- Shell round a valve's coil: carries its flux, holds it down and carries the adjuster.
- Datum: top face of the valve's hub, on the axis.
- Hub: M24 x 1 male thread from -7 to 0. M4 screw heads round it reach up to -5.5, and in to a radius of 12.3.
- On the hub: a flux washer 22.9 across and 5 thick, to be clamped.
- Above it: a coil former 21.8 across and 42 long, needing 0.4 end play. Two leads leave its top 9.4 off the axis.
- Adjuster: M8 x 1 stem on the axis, locked on top by a thin nut, 13 across flats, whose spanner must clear the leads.
- Torques: 8 N·m onto the hub; 2 N·m on the nut, with the shell held.
- Room: radius 15.3, height 88.
- Dry air, 0 to 50 °C. 3,000 a year.

It never meets the gas, so free-cutting steel does: it carries flux well and turns fast. Nickel plating keeps off rust.

The shell is 27.5 across with a 22 bore. Its wall section of 214 mm² is generous for flux, and 1.75 remains outside the M24 thread. The mouth ends at -5, 0.5 above the screw heads.

Inside, a shoulder 10 from the mouth lands on the flux washer's rim and clamps it to the hub. The bore then runs on to 52.4 deep, which gives the coil former its 0.4 of play.

The closed end is 6 thick. A tower 13 across and 8 high stands on it and lifts the lock nut and its spanner over the leads. It also lengthens the M8 thread to 14. The leads pass through a 3.0 hole, countersunk so that its edge does not cut them.

Two flats, 24 apart and 5 high, take the spanner for both torques.

The model, in build123d:

```python
"""Coil housing, its mouth on z = 0, which is 5 below the hub's top face; the tower points up.
HUB_TOP, CAN_Z and BOBBIN_Z are heights from a level 15 below the hub's top face."""

from build123d import *

CHAMFER = 0.3
HUB_TOP = 15
CAN_D, CAN_BORE, CAN_END, CAN_THREAD, CAN_P, CAN_THREAD_L, CAN_Z = 27.5, 22, 6, 24, 1, 7, 10
CAN_FLATS, CAN_FLATS_H = 24, 5  # tightened to 8 N m, and held here while the lock nut takes 2 N m
TOWER_D = 13
TOWER_H = 8
WASHER_T = 5
BOBBIN_L = 42
BOBBIN_PLAY = 0.4
LEAD_R = 9.4
LEAD_HOLE = 3
BOBBIN_Z = HUB_TOP + WASHER_T + BOBBIN_PLAY
CAN_SHOULDER, CAN_DEPTH = HUB_TOP + WASHER_T - CAN_Z, BOBBIN_Z + BOBBIN_L - CAN_Z
STEM_D = 8


def grid(dx, dy, x=0, y=0):
    """The corners of a rectangle about (x, y); two points if one side is 0."""
    return list(dict.fromkeys((x + i * dx / 2, y + j * dy / 2) for i, j in ((-1, -1), (1, -1), (1, 1), (-1, 1))))


with BuildPart() as p:
    Cylinder(CAN_D / 2, CAN_DEPTH + CAN_END, align=(Align.CENTER, Align.CENTER, Align.MIN))
    chamfer(p.edges().sort_by(Axis.Z)[-1], CHAMFER)
    with BuildSketch(Plane.XY.offset(CAN_DEPTH + CAN_END)), Locations(grid(0, CAN_FLATS + CAN_D)):
        Rectangle(CAN_D, CAN_D)
    extrude(amount=-CAN_FLATS_H, mode=Mode.SUBTRACT)
    Cylinder(TOWER_D / 2, CAN_DEPTH + CAN_END + TOWER_H, align=(Align.CENTER, Align.CENTER, Align.MIN))
    Hole(CAN_THREAD / 2, CAN_THREAD_L)
    Hole((CAN_THREAD - CAN_P) / 2, CAN_SHOULDER)
    Hole(CAN_BORE / 2, CAN_DEPTH)
    Hole(STEM_D / 2)
    with Locations((-LEAD_R, 0, CAN_DEPTH + CAN_END)):
        CounterSinkHole(LEAD_HOLE / 2, LEAD_HOLE / 2 + CHAMFER, counter_sink_angle=90)

result = p.part
```
